When our lift goes up, a 30 mm screw is left standing in a 72 mm hole in the deck, with room for fingers beside it. I want that ring closed at every height.

Take the underside of the lifting block, when down, as zero. The block rises 100 from there, and its hard stops allow 1 below and 104 above. The deck sheet lies between -5 and -7. Under the block hangs the jack's head, 56 across and 50 long, which moves with it. The jack's fixed neck is 52 across and reaches up to -101. Below it, at -115, begins the body, 80 across.

The guard may be joined to the block, which is a painted steel weldment. It carries no load beyond a knock. There are 80 to make each year.

A length of tube that hangs from the block and moves with it fills the hole all the way up. Standard tube 63.5 × 2.6 fits: its 58.3 bore clears the head by 1.1 and the neck by 3.1, and 4.2 is left to the deck's hole, too little for a finger.

The length has a narrow window. With the block up by 100, the tube must still reach the deck's underside, which takes 107. At the upper hard stop, 104 up, its end must still lie below the sheet's top face, so it needs at least 109. At the lower hard stop it must stay off the jack's body, so it can have at most 114. I take 110, which reaches 3 below the sheet with the block up by 100, still stands 1 deep in the hole at the upper hard stop, and leaves 4 at the bottom.

S355 welds to the block and is painted with it. The piece is only sawn square at both ends.

The part in CadQuery (millimetres):

```python
"""Jack guard."""

import cadquery as cq

GUARD_D = 63.5
GUARD_WALL = 2.6
GUARD_L = 110

result = (
    cq.Workplane("XY")
    .circle(GUARD_D / 2)
    .circle(GUARD_D / 2 - GUARD_WALL)
    .extrude(-GUARD_L)
)
```
